Opponents of up to 0.5 kg must slide easily up the left half of a robot's plow, a wooden plate sloping at 42°, so its face needs a smooth, hard skin, one a year for indoor use. The plate is 164 mm long from its front edge and reaches from 0.2 to 131 mm from the robot's middle, with a notch from 98 to 132 mm up the slope and from 94.5 mm outward. Two screws pass through, and plate and skin slide 1 mm either way past them: a 4.8 mm one at 149 up and 60 out, whose head bears on the skin, and one at 141 up and 91 out, whose 7 mm head is sunk in the plate.

Sliding friction decides how hard the robot must push. At 0.3, 0.5 kg climbs a 42° slope with about 8 N; at 0.5, nearer to bare plywood, it needs 12.5 N. I choose 1 mm phenolic laminate, cut from sheet and glued to the plate over its whole back, which gives it all the stiffness it needs.

A square 1 mm edge at the bottom would catch an opponent. I feather it at 15° over 3 mm, which leaves a 0.2 mm step, and start it 2 mm behind the plate's front edge. The outer edge is also set in by 2 mm.

The notch follows the plate's. The upper screw gets a 5 mm slot, so its head clamps skin and plate together. The other gets a 7.5 mm slot, wide enough for its head to pass through and seat in the wood.

CAD program (build123d, mm):

```python
"""Left facing."""

import math
from build123d import *

ROUTER_D = 4
INNER_R = ROUTER_D / 2 + 0.2  # inside corners keep the cutter's radius
DECK_HALF = 131
SHELF_IN = 95
LAMINATE = 1
PLATE_L = 164
SEAM = 0.4
TIP_SET = 1  # each plate slides so far either way on slots, to set its tip on a shim
FACING_INSET = 2
FACING_LAND, FACING_BEVEL = 0.2, 15  # its lower edge is feathered, so that an opponent rides up it
NOTCH_FROM, NOTCH_TO = 98, 132
NOTCH_IN = SHELF_IN - 0.5
NOTCH_CORNERS = [(NOTCH_FROM, NOTCH_IN), (NOTCH_TO, NOTCH_IN)]
DOME_SCREW = (149, 60)
DOME_CLEAR = 5
SUNK_SCREW = (141, 91)
SUNK_OPENING = 7.5


def plate_outline(inset=0):
    """The right wedge plate, or its facing, with the notch for the flag shelf."""
    inner, outer = SEAM / 2, DECK_HALF - inset
    return [(inset, inner), (PLATE_L, inner), (PLATE_L, outer), (NOTCH_TO, outer), (NOTCH_TO, NOTCH_IN), (NOTCH_FROM, NOTCH_IN), (NOTCH_FROM, outer), (inset, outer)]


def corners_at(sketch, points):
    return [v for v in sketch.vertices() if any(math.dist((v.X, v.Y), p) < 0.01 for p in points)]


def make_right_facing():
    run = (LAMINATE - FACING_LAND) / math.tan(math.radians(FACING_BEVEL))
    with BuildPart() as facing:
        with BuildSketch() as plan:
            Polygon(*plate_outline(FACING_INSET), align=None)
            fillet(corners_at(plan, NOTCH_CORNERS), INNER_R)
            with Locations(DOME_SCREW):
                SlotCenterToCenter(2 * TIP_SET, DOME_CLEAR, mode=Mode.SUBTRACT)
            with Locations(SUNK_SCREW):
                SlotCenterToCenter(2 * TIP_SET, SUNK_OPENING, mode=Mode.SUBTRACT)
        extrude(amount=LAMINATE)
        with BuildSketch(Plane.XZ):
            Polygon((FACING_INSET, FACING_LAND), (FACING_INSET + run, LAMINATE), (FACING_INSET, LAMINATE), align=None)
        extrude(amount=-DECK_HALF, mode=Mode.SUBTRACT)
    return facing.part


with BuildPart() as facing:
    add(make_right_facing())
    mirror(about=Plane.XZ, mode=Mode.REPLACE)

result = facing.part
```
